A placement head hangs on an arm between two upright plates, each 6 mm thick. Each plate needs a foot that ties it to the baseplate; one design must serve left and right. With two per station, that makes 400 a year.

Measured from the foot's middle along the plate, and from the baseplate's surface:

- The plate stands on the baseplate against the foot's inner face, from 78 mm in front of the middle to 30 mm behind it.
- M6 x 20 screws come through the plate at 20 mm before and behind the middle, 18 mm up.
- M6 threads in the baseplate, 10 mm deep, lie 42 mm before and behind the middle, 12 mm out from the plate. The unit is bolted down from above, with M6 x 35 screws.
- The head's 17 N acts about 240 mm in front of the middle, and the 10 N of an optics drawer under the arm about 190 mm in front. Two feet share both.
- The outer side is free for 30 mm.

Left and right can share a part if everything is symmetrical about the middle, and the screw positions allow that. So the foot is a plain block, 108 x 24 x 33 mm, and the left one is the right one turned half round.

The load is small: 17 N x 0.24 m + 10 N x 0.19 m is 6 N m for the pair. What counts is that the joint stays square, so I want broad faces rather than a folded angle. Aluminium 6061-T6, milled and anodised, gives two true faces at a right angle.

The height follows from the long screws. With counterbores 6.5 mm deep, 26.5 mm of foot lies under each head and an M6 x 35 screw enters the baseplate by 8.5 mm. The heads end up 0.5 mm below the top. The side threads are blind, 15.5 mm deep for the 14 mm of screw that passes the plate, and even the tap drill stops 5.5 mm before the outer face.

The part in build123d (millimetres):

```python
"""Pillar foot, as it stands on the right.

The origin lies on the baseplate's surface, 24 mm in front of the foot's middle; -y is the front, and the plate bears on the -x face.
"""

import math
from typing import NamedTuple
from build123d import *

SHEET = 1.5  # the station's sheet metal; no size of this foot depends on it
PITCH = {2: 0.4, 2.5: 0.45, 3: 0.5, 4: 0.7, 5: 0.8, 6: 1, 8: 1.25}  # ISO metric coarse
CLEARANCE = {2.5: 2.9, 3: 3.4, 4: 4.5, 5: 5.5, 6: 6.6}  # ISO 273 medium
CAP_HEAD = {3: 5.5, 4: 7, 5: 8.5, 6: 10}  # ISO 4762
CSK_HEAD = 2.24  # ISO 10642: head over thread
CAP = "ISO4762"
CSK = "ISO10642"
CUT = Mode.SUBTRACT


def point(axis, level, at):
    """The point at (u, v) on the plane square to an axis: u and v are the other two coordinates, in their order."""
    return Vector(*at[:"XYZ".index(axis)], level, *at[("XYZ".index(axis)):])


def direction(way):
    return point(way[1], int(way[0] + "1"), (0, 0))


def on(way, level, *points):
    """Places on the face that looks along way, each with its z pointing out of that face."""
    across = (0, 1, 0) if way[1] == "X" else (1, 0, 0)
    return [Location(Plane(point(way[1], level, at), across, direction(way))) for at in points]


def grid(us, vs):
    return [(u, v) for u in us for v in vs]


def both(size, middle=0):
    return (middle - size, middle + size)


class Screws(NamedTuple):
    """A set of like screws, driven into the face that looks along way at level, through grip; sink is their counterbore's depth."""
    head: str
    size: float
    length: float
    way: str
    level: float
    grip: float
    points: list
    sink: float = 0

    def places(self, below=0):
        return [place * Pos(0, 0, -below) for place in on(self.way, self.level, *self.points)]

    def seats(self):
        return self.places(self.sink)

    def nuts(self, wall=SHEET):
        """The places behind the wall that these screws hold on to."""
        return [place * Rot(180, 0, 0) for place in self.places(self.grip + wall)]


PLATE_Z = 36
COLUMN_T = 6
PILLAR = (0, 218, PLATE_Z)
BEAM_W = 70
PILLAR_X = BEAM_W / 2 + COLUMN_T
PILLAR_FOOT_Y = (188, 296)
PILLAR_FOOT_W = 24
PILLAR_FOOT_H = 33
PILLAR_FOOT_SCREWS = [Screws(CAP, 6, 20, way, side * BEAM_W / 2, COLUMN_T, grid((222, 262), [54])) for way, side in (("+X", -1), ("-X", 1))]
PILLAR_BASE_SCREWS = Screws(CAP, 6, 35, "+Z", PLATE_Z + PILLAR_FOOT_H, PILLAR_FOOT_H, grid(both(PILLAR_X + PILLAR_FOOT_W / 2), both(42, sum(PILLAR_FOOT_Y) / 2)), 6.5)


def about(origin):
    """The workplane of a piece whose features are dimensioned from its unit's axes, with the piece's own origin at origin."""
    return Plane(origin=-Vector(origin))


def prism(axis, corners, start, end, mode=Mode.ADD):
    """Extrudes an outline of corners (u, v) or (u, v, radius) along an axis."""
    plane = {"X": Plane.YZ, "Y": Plane.XZ, "Z": Plane.XY}[axis]
    with BuildPart() as feature:
        with BuildSketch(plane.offset(-start if axis == "Y" else start)) as outline:
            Polygon(*[corner[:2] for corner in corners], align=None)
            for u, v, radius in (corner for corner in corners if len(corner) > 2 and corner[2]):
                fillet(outline.vertices().sort_by_distance((u, v, 0))[0], radius)
        extrude(amount=abs(end - start), dir=point(axis, 1 if end > start else -1, (0, 0)))
    add(feature.part, mode=mode)


def block(xs, ys, zs, mode=Mode.ADD, radius=0, along="Z"):
    """Extrudes a rectangle between two x, two y and two z; radius rounds the edges that run along one axis."""
    spans = {"X": xs, "Y": ys, "Z": zs}
    length = spans.pop(along)
    (u0, u1), (v0, v1) = map(sorted, spans.values())
    prism(along, [(u0, v0, radius), (u1, v0, radius), (u1, v1, radius), (u0, v1, radius)], *length, mode)


def turned(profile, mode=Mode.ADD):
    """Revolves a half section of (diameter, z) about z."""
    with BuildPart() as feature:
        with BuildSketch(Plane.XZ):
            Polygon(*[(d / 2, z) for d, z in profile], align=None)
        revolve(axis=Axis.Z)
    add(feature.part, mode=mode)


def holes(places, diameter, depth, blind=False, thread=0, ream=False, counterbore=None, countersink=0):
    """Holes from the face of each place. thread is the pitch; a blind thread's tap drill goes three pitches deeper."""
    section = [(0, 0), (diameter, 0)]
    if counterbore:
        section = [(0, 0), (counterbore[0], 0), (counterbore[0], -counterbore[1]), (diameter, -counterbore[1])]
    if countersink:
        section = [(0, 0), (countersink, 0), (diameter, (diameter - countersink) / 2)]
    section.append((diameter, -depth))
    if blind and thread:
        section += [(diameter - thread, -depth), (diameter - thread, -depth - 3 * thread)]
    with BuildPart() as cutter:
        turned(section + [(0, section[-1][1])])
    with Locations(*places):
        add(cutter.part, mode=CUT)


def clear(*sets, frame=Location()):
    """The clearance holes of these screws, with their counterbores or countersinks."""
    for s in sets:
        holes([frame * p for p in s.places()], CLEARANCE[s.size], s.grip, counterbore=s.sink and (CAP_HEAD[s.size] + 0.5, s.sink), countersink=(s.head == CSK) * (CSK_HEAD * s.size + 0.1))


def tap(*sets, through=0, frame=Location()):
    """The threads of these screws: through a wall that thick, or blind and one and a half pitches past the tip."""
    for s in sets:
        depth = through or math.ceil(2 * (s.length + s.sink - s.grip + 1.5 * PITCH[s.size])) / 2
        holes([frame * p for p in s.places(s.grip)], s.size, depth, blind=not through, thread=PITCH[s.size])


with BuildPart(about(PILLAR)) as piece:
    block(both(PILLAR_FOOT_W / 2), PILLAR_FOOT_Y, (PLATE_Z, PLATE_Z + PILLAR_FOOT_H))
    clear(PILLAR_BASE_SCREWS._replace(points=[(0, y) for x, y in PILLAR_BASE_SCREWS.points if x > 0]))
    tap(PILLAR_FOOT_SCREWS[1], frame=Pos(-PILLAR_X - PILLAR_FOOT_W / 2, 0, 0))

result = piece.part
```
